- Front wall of a small wheat hopper that must run empty by itself.
- Datum: the hopper's foot at its front; sizes are forward and up. The side walls, 196 mm apart inside, have edges from (0, 0) to (305, 272) and back to (60, 485).
- On the right, below 262 mm, the hopper opens into a side bin. The bin's floor rises outward at 37° from the right-hand wall's inside and needs a front wall too.
- A feeding chute, 164 mm wide and 140 mm long, enters square through the upper slope. As the feeder is raised, the chute moves 11 mm down that slope; as it is lowered, 2 mm up. A rubber collar, glued on later, seals round it.
- Wheat slides on steel from about 28°.
- Dry, abrasive dust. 300 a year.

The lower slope stands at 42°, well above what wheat needs. If the side bin's front lies in that same plane, the two form one smooth surface without a ledge, and the valley against the bin's 37° floor still falls at 30°. So I make hopper front and bin front from one sheet.

It is 2 mm S235, laser-cut, with one fold at the foremost edge. The hopper's part is 196 mm wide and fits between the side walls. The bin's part widens to the right, to 452 mm from the hopper's middle, and stands 6 mm past the bin's floor for the weld.

The chute's opening is 174 × 163 mm. It leaves 5 mm at each side, 17 mm below for the 11 mm of travel and 6 mm above. The rest of the gap is left to the collar.

The part in FreeCAD (millimetres):

```python
"""Hopper front. X points forward, Y left and Z up, with Y = 0 in the hopper's middle.

The brief's datum, the hopper's foot at its front, lies at X = 551, Z = 954. WING stands for the side bin.
"""

import math
import FreeCAD as App
import Part
from FreeCAD import Vector

SKIN = 2
TUBE_D = 160
INTAKE_X, INTAKE_Z, INTAKE_SLOPE = 2405, 165, 41
OUTLET_Z0 = 1915
OUTLET_Z1 = 2055
HOPPER_Y = 100
HOPPER_RIDGE, HOPPER_EAVE, HOPPER_BACK_X = (611, 1439), (856, 1226), 550
WING_SLOPE, WING_TOP = 37, 1216
LID_TOP = 948
TUBE_R = TUBE_D / 2


def tan(degrees):
    return math.tan(math.radians(degrees))


INTAKE = App.Placement(Vector(INTAKE_X, 0, INTAKE_Z), App.Rotation(Vector(0, 1, 0), INTAKE_SLOPE - 90))


def bent(thickness, width, start, corner, end):
    """A sheet with one bend, centred on Y = 0, whose metal lies to the left of a line in XZ that turns left."""
    a, b, c = [Vector(x, 0, z) for x, z in (start, corner, end)]
    m = Vector(a.z - b.z, 0, b.x - a.x).normalize()
    n = Vector(b.z - c.z, 0, c.x - b.x).normalize()
    inner = b + (m + n) * (thickness / (1 + m.dot(n)))
    points = [a, b, c, c + n * thickness, inner, a + m * thickness, a]
    sheet = Part.Face(Part.makePolygon(points)).extrude(Vector(0, width, 0))
    sheet.translate(Vector(0, -width / 2, 0))
    for point, radius in ((inner, thickness), (b, 2 * thickness)):
        edges = [e for e in sheet.Edges if (e.CenterOfMass - point).Length < 0.01]
        sheet = sheet.makeFillet(radius, edges)
    return sheet


HOPPER_FOOT = LID_TOP + 6
HOPPER_FRONT = [HOPPER_RIDGE, HOPPER_EAVE, (HOPPER_BACK_X + 1, HOPPER_FOOT)]
OUTLET_WINDOW = INTAKE.inverse().multVec(Vector(HOPPER_EAVE[0], 0, HOPPER_EAVE[1])).x
HOPPER_SLOPE = Vector(HOPPER_FOOT - HOPPER_EAVE[1], 0, HOPPER_EAVE[0] - HOPPER_FRONT[-1][0]).normalize()
WING_Y = (HOPPER_Y + 4, HOPPER_Y + 4 + (WING_TOP - HOPPER_FOOT) / tan(WING_SLOPE))

front = bent(SKIN, 2 * (HOPPER_Y - SKIN), *HOPPER_FRONT[::-1])

# the side bin's front
foot_x = HOPPER_FRONT[-1][0]
top_z = WING_TOP - SKIN * HOPPER_SLOPE.z
top_x = foot_x - (top_z - HOPPER_FOOT) * HOPPER_SLOPE.z / HOPPER_SLOPE.x
wing = Part.Face(Part.makePolygon([
    Vector(foot_x, -(HOPPER_Y - SKIN), HOPPER_FOOT),
    Vector(foot_x, -WING_Y[0], HOPPER_FOOT),
    Vector(top_x, -WING_Y[1], top_z),
    Vector(top_x, -(HOPPER_Y - SKIN), top_z),
    Vector(foot_x, -(HOPPER_Y - SKIN), HOPPER_FOOT),
])).extrude(HOPPER_SLOPE * SKIN)
front = front.fuse(wing).removeSplitter()

window = Part.makeBox(20, 2 * (TUBE_R + 7), OUTLET_Z1 + 6 - (OUTLET_Z0 - 17),
                      Vector(OUTLET_WINDOW - 10, -TUBE_R - 7, OUTLET_Z0 - 17))
window = window.makeFillet(4, [e for e in window.Edges if e.BoundBox.XLength > 19])
front = front.cut(window.transformed(INTAKE.toMatrix()))

result = front
Part.show(result)
```
